The pilot's camera in a spraying drone looks forward through a window in the nose, and needs a mount on the flat floor plate behind that window. Take the camera's flat back as datum. Its optical axis is 22 mm above the floor, the body is 19 mm square, and two M3 threads open in the back at axis height, 6 mm to either side. The floor has two M3 threads 14 mm behind the datum, also 6 mm to either side. A radio stands 37 mm behind the datum. The camera weighs 14 g; rotor vibration is the only load. The bay is closed but can be damp. 2,000 are needed yearly, and all four screws must be reachable with a straight key.

Two faces at right angles, each with two holes, make an angle bracket. I laser-cut it from 5052-H32, which bends without cracking, fold it once and anodise it. No tool has to be paid for.

With only 14 g to hold, strength doesn't set the thickness. I take 1.5 mm and a width of 24 mm, a little more than the camera. The upright is 32 mm high, so it backs the whole body, whose top edge is at 31.5 mm. The foot runs 22 mm back, which leaves 8 mm behind its screws and 15 mm to the radio.

The inside bend radius is 2 mm. It ends 3.5 mm from the datum, well clear of the floor screws' heads. Those screws go in from above and the camera's from behind. The holes are 3.4 mm, which leaves a little play for aiming the lens at the window.

CAD program (CadQuery, mm):

```python
"""Camera bracket. An angle; its origin is under the face that the camera is screwed to."""

import cadquery as cq

CLEAR = {2.5: 2.9, 3: 3.4, 4: 4.5, 5: 5.5}  # clearance holes
BAY = 22  # height of the camera's axis and screws above the floor
BRACKET_T = 1.5
BRACKET_W = 24
BRACKET_FOOT = 22
BRACKET_H = 32
CAMERA_SCREW_X, BRACKET_SCREW_Y = 6, 14
BEND_R = 2

bend_outer = BEND_R + BRACKET_T

bracket = (
    cq.Workplane("YZ")
    .moveTo(bend_outer, 0)
    .lineTo(BRACKET_FOOT, 0)
    .lineTo(BRACKET_FOOT, BRACKET_T)
    .lineTo(bend_outer, BRACKET_T)
    .tangentArcPoint((BRACKET_T, bend_outer), relative=False)
    .lineTo(BRACKET_T, BRACKET_H)
    .lineTo(0, BRACKET_H)
    .lineTo(0, bend_outer)
    .tangentArcPoint((bend_outer, 0), relative=False)
    .close()
    .extrude(BRACKET_W / 2, both=True)
)

foot_holes = (
    cq.Workplane("XY")
    .pushPoints([(x, BRACKET_SCREW_Y) for x in (-CAMERA_SCREW_X, CAMERA_SCREW_X)])
    .circle(CLEAR[3] / 2)
    .extrude(BRACKET_T)
)
camera_holes = (
    cq.Workplane("XZ")
    .pushPoints([(x, BAY) for x in (-CAMERA_SCREW_X, CAMERA_SCREW_X)])
    .circle(CLEAR[3] / 2)
    .extrude(-BRACKET_T)
)

result = bracket.cut(foot_holes).cut(camera_holes)
```
